A hub-motor wheel needs a fixed axle that carries its stator and lets a turning shaft, 24 mm thick, run through it. Distances are outward from the bracket's outer face.

- Bracket: 8 mm plate with a 44 mm hole and four M6 screws from behind on a 74 mm circle. The brake behind it has a 44 mm recess, 5 deep, to be centred too.
- Bearings: 37 x 9 from -11 to -2; 47 x 12 from 76 to 88, with 0.2 mm of float.
- Stator: bore 60, from 51 to 89, with an 8 x 7 x 20 key.
- Seal: its 65 mm lip turns with the wheel's cover, from 27 to 35. The cover starts at 27.
- Motor cable: 6 mm, arriving from above between bracket and cover; it must reach the stator without crossing the lip.

Wheel load 1,000 N, motor torque 20 N m, wet floors. 600 a year.

Strength doesn't size this axle; what has to pass through it does. Even 1,000 N bends its 65/40 mm section by only about 3 MPa. That allows 6061-T6, which also leads the stator's heat to the bracket. Hard anodising gives the seal's lip a surface that it won't wear quickly.

It is turned in two clampings, then milled. A 44 mm pilot, 11 long, passes the bracket and enters the brake by 3 mm, so one diameter centres both. The 88 mm flange is 18 thick, which gives the M6 threads depth and leaves 9 mm to the cover. The stator sits against the step from 65 to 60 mm and is held by a circlip at 89.

The cable enters a slot in the flange and runs in a 7.5 mm hole under the seal, with 2.25 mm of metal above it. It comes out through a window from 37.5 to 49, past the lip. It must be potted in the hole, or water would run past the seal through the 0.75 mm gap round the cable. The bore is 33 mm, then 40, clear of the shaft.

The model, in CadQuery:

```python
"""Axle."""

import cadquery as cq

CIRCLIP = {16: (15.2, 1.1, 1, 2.2, 3.7), 18: (17, 1.3, 1.2, 2.4, 3.9), 20: (19, 1.3, 1.2, 2.6, 4), 60: (57, 2.15, 2, 5.8, 7.4)}  # DIN 471: groove's diameter and width, thick, back, lugs
PILOT_D, PILOT_LONG, FLANGE_D, FLANGE_T, FLANGE_PCD = 44, 11, 88, 18, 74  # the pilot centres the bracket and the brake
AXLE_BORES, AXLE_END = (33, 40), 94
LEAD_D, LEAD_R, LEAD_SLOT, WINDOW_FROM = 7.5, 26.5, 8, 37.5  # the motor cable passes under the seal and rises behind it
SEAL = (65, 80, 8)
DRUM_BEARING, DRUM_BEARING_AT = (25, 47, 12), 76  # 6005, under the middle of the tyre
PILOT_BEARING, PILOT_BEARING_AT = (20, 37, 9), -PILOT_LONG  # 6904
END_FLOAT = 0.2  # each bearing locates the wheel one way
STATOR_BORE, STATOR_AT = 60, 51
STATOR_KEY, STATOR_KEY_AT = (8, 7, 20, 4, 3.3), 64  # DIN 6885: wide, high, long, in shaft, in hub
STACK = 38
LEAD_IN = 0.5  # chamfer on seats and bores
SEAT_PLAY = 0.01


def turned(points):
    """Solid turned about z, from (diameter, z) corners."""
    return cq.Workplane("XZ").polyline([(d / 2, z) for d, z in points]).close().revolve(360, (0, 0, 0), (0, 1, 0))


def groove(shaft, low):
    """A circlip's groove in a shaft along z, from low upward."""
    d, wide = CIRCLIP[shaft][:2]
    return turned([(d, low), (shaft + 1, low), (shaft + 1, low + wide), (d, low + wide)])


def shaft_steps(steps, way):
    """Corners of a shaft from its free end: (diameter, where it starts), each step with a lead-in; way is the direction they run in."""
    corners = []
    for k, (d, z) in enumerate(steps):
        corners += [(steps[k - 1][0], z)] * (k > 0) + [(d - 2 * LEAD_IN, z), (d, z + way * LEAD_IN)]
    return corners


def bore_steps(steps, way):
    """Corners of a bore from its mouth, likewise."""
    corners = []
    for k, (d, z) in enumerate(steps):
        corners += [(steps[k - 1][0], z)] * (k > 0) + [(d + 2 * LEAD_IN, z), (d, z + way * LEAD_IN)]
    return corners


AXLE_NOSE = shaft_steps([(STATOR_BORE - 0.02, AXLE_END), (SEAL[0], STATOR_AT), (FLANGE_D, FLANGE_T)], -1)
AXLE_TAIL = shaft_steps([(PILOT_D - 0.04, -PILOT_LONG), (FLANGE_D, 0)], 1)
NOSE_INSIDE = bore_steps([(DRUM_BEARING[1] + SEAT_PLAY, AXLE_END), (AXLE_BORES[1], DRUM_BEARING_AT - END_FLOAT), (AXLE_BORES[0], FLANGE_T)], -1)
TAIL_INSIDE = bore_steps([(PILOT_BEARING[1] + SEAT_PLAY, PILOT_BEARING_AT), (AXLE_BORES[0], PILOT_BEARING_AT + PILOT_BEARING[2])], 1)
STATOR_END = STATOR_AT + STACK
LEAD_FLOOR, LEAD_END, SLOT_END, WINDOW_ZS = LEAD_R - 2, WINDOW_FROM + 4, FLANGE_T + 1, (WINDOW_FROM + LEAD_SLOT / 2, STATOR_AT - 6)


def keyway(key, shaft, z):
    """A key's seat in the top (+y) of a shaft along z."""
    return cq.Workplane("XZ").workplane(offset=key[3] - shaft / 2).center(0, z).slot2D(key[2], key[0], 90).extrude(-shaft)


screws = cq.Workplane("XY").polarArray(FLANGE_PCD / 2, 45, 360, 4).circle(6 / 2).extrude(FLANGE_T)  # tapped M6
lead = cq.Workplane("XY").center(0, LEAD_R).circle(LEAD_D / 2).extrude(LEAD_END)
lead_slot = (  # the cable turns up here
    cq.Workplane("XY")
    .center(0, (LEAD_R + FLANGE_D) / 2)
    .slot2D(FLANGE_D - LEAD_R + LEAD_SLOT, LEAD_SLOT, 90)
    .extrude(SLOT_END)
)
window = (  # and rises to the stator here
    cq.Workplane("XZ")
    .workplane(offset=-LEAD_FLOOR)
    .center(0, sum(WINDOW_ZS) / 2)
    .slot2D(WINDOW_ZS[1] - WINDOW_ZS[0] + LEAD_SLOT, LEAD_SLOT, 90)
    .extrude(-SEAL[0])
)

axle = (
    turned(AXLE_TAIL + AXLE_NOSE[::-1] + NOSE_INSIDE + TAIL_INSIDE[::-1])
    .cut(groove(STATOR_BORE, STATOR_END))
    .cut(screws)
    .cut(lead)
    .cut(lead_slot)
    .cut(window)
    .cut(keyway(STATOR_KEY, STATOR_BORE, STATOR_KEY_AT))
)

result = axle
```
